This part carries the crank's torque, up to 4 N m, down to the moving burr of a hand coffee grinder. Heights are from the lower face of its plastic bearing, which has a 7 mm bore up to 38.5 mm. Above that lie a 0.5 mm washer and a DIN 6799 size 6 clip, on which the shaft hangs. The lid's drive socket has a hexagon 6 mm across flats, its mouth at 41.5 mm and its floor, which rests on the shaft, at 52.5 mm; users push it on blind. Below, the burr slides between -27.8 and -8 mm. It has a 7 mm bore, and in its top 8 mm a keyhole 5.2 mm across flats. Under it comes a plate with the same flats in a 6.2 mm hole, then an M6 nut that works between -39.1 and -31.1 mm. Burr, plate and nut come off downward for washing. 30,000 a year.

Everything but the clip threads on from one end or the other, so the diameters step down from a single 6.94 mm journal to an M6 foot. Total length is 92 mm.

Two flats, 5 mm across, drive the burr. They run right down through the thread, so burr and plate are already keyed when the nut starts. With 0.2 mm of play the keyhole bears near the edges of the flats: 4,000 / (2 x 2.4) = about 830 N on each, over 8 mm. That calls for hardened and tempered 420 stainless, which also stands rinsing. At the clip's groove, 6 mm in diameter, torsion is only 94 MPa, and hexagon and flats see little more.

The top 11.5 mm is a hexagon, 5.85 mm across flats, with a 1.2 mm chamfer that finds the socket. The shaft is turned from bar, milled for hexagon and flats, hardened, then ground centreless, which one journal diameter allows.

CAD program (FreeCAD, mm):

```python
"""Shaft, its foot at z = 0; the bearing's lower face, from which the brief's heights run, is at z = 39.5."""

import math

import FreeCAD as App
import Part
from FreeCAD import Vector

CUP_H = 69.5
LID_TOP = 128
WALL = 0.5
OVERLAP = 15
EDGE = 0.5
SOCKET_H = 13
SOCKET_DEPTH = 11
HUB_TO = 62.5
BORE = 7  # reamed in the bearing, ground in the burr
LOCK_TOP = 5
SHAFT_D, SHAFT_L = BORE - 0.06, 92  # the bearing's lower end closes by 0.02 as its carrier is pressed into the grinder's body
HEX = 6
HEX_PLAY = 0.15
HEX_L = 11.5
POINT = 1.2
FLATS, FLATS_TO = 5, 33  # two, which run down through the thread, so that burr and plate are keyed before the nut starts
THREAD_D = 6
FOOT_L = 15.5
GROOVE_D = 6
GROOVE_W = 0.75
SHIM = (7.1, 13, 0.5)  # DIN 988
BODY_Z = CUP_H - OVERLAP
OUTLET_Z = BODY_Z - EDGE - LOCK_TOP
THRUST_Z = OUTLET_Z + HUB_TO
CLIP_Z = THRUST_Z + SHIM[2]
SOCKET_Z = LID_TOP - WALL - SOCKET_H
SHAFT_Z = SOCKET_Z + SOCKET_DEPTH - SHAFT_L

profile = [
    Vector(0, 0, 0),
    Vector(THREAD_D / 2 - EDGE, 0, 0),
    Vector(THREAD_D / 2, 0, EDGE),
    Vector(THREAD_D / 2, 0, FOOT_L),
    Vector(SHAFT_D / 2, 0, FOOT_L + EDGE),
    Vector(SHAFT_D / 2, 0, SHAFT_L - POINT),
    Vector(SHAFT_D / 2 - POINT, 0, SHAFT_L),
    Vector(0, 0, SHAFT_L),
]
shaft = Part.Face(Part.makePolygon(profile + profile[:1])).revolve(Vector(0, 0, 0), Vector(0, 0, 1), 360)

# flats that drive burr and plate
flats = [
    Part.makeBox(2 * BORE, SHAFT_D, FLATS_TO, Vector(-BORE, y, 0))
    for y in (FLATS / 2, -FLATS / 2 - SHAFT_D)
]

# clip groove
groove_base = Vector(0, 0, CLIP_Z - SHAFT_Z)
groove = Part.makeCylinder(SHAFT_D, GROOVE_W, groove_base).cut(
    Part.makeCylinder(GROOVE_D / 2, GROOVE_W, groove_base)
)

# hexagon for the socket
hex_r = (HEX - HEX_PLAY) / 2 / math.cos(math.pi / 6)
corners = [
    Vector(hex_r * math.cos(i * math.pi / 3), hex_r * math.sin(i * math.pi / 3), SHAFT_L - HEX_L)
    for i in range(6)
]
hexagon = Part.makeCylinder(SHAFT_D, HEX_L, Vector(0, 0, SHAFT_L - HEX_L)).cut(
    Part.Face(Part.makePolygon(corners + corners[:1])).extrude(Vector(0, 0, HEX_L))
)

result = shaft.cut(flats[0]).cut(flats[1]).cut(groove).cut(hexagon).removeSplitter()
Part.show(result)
```
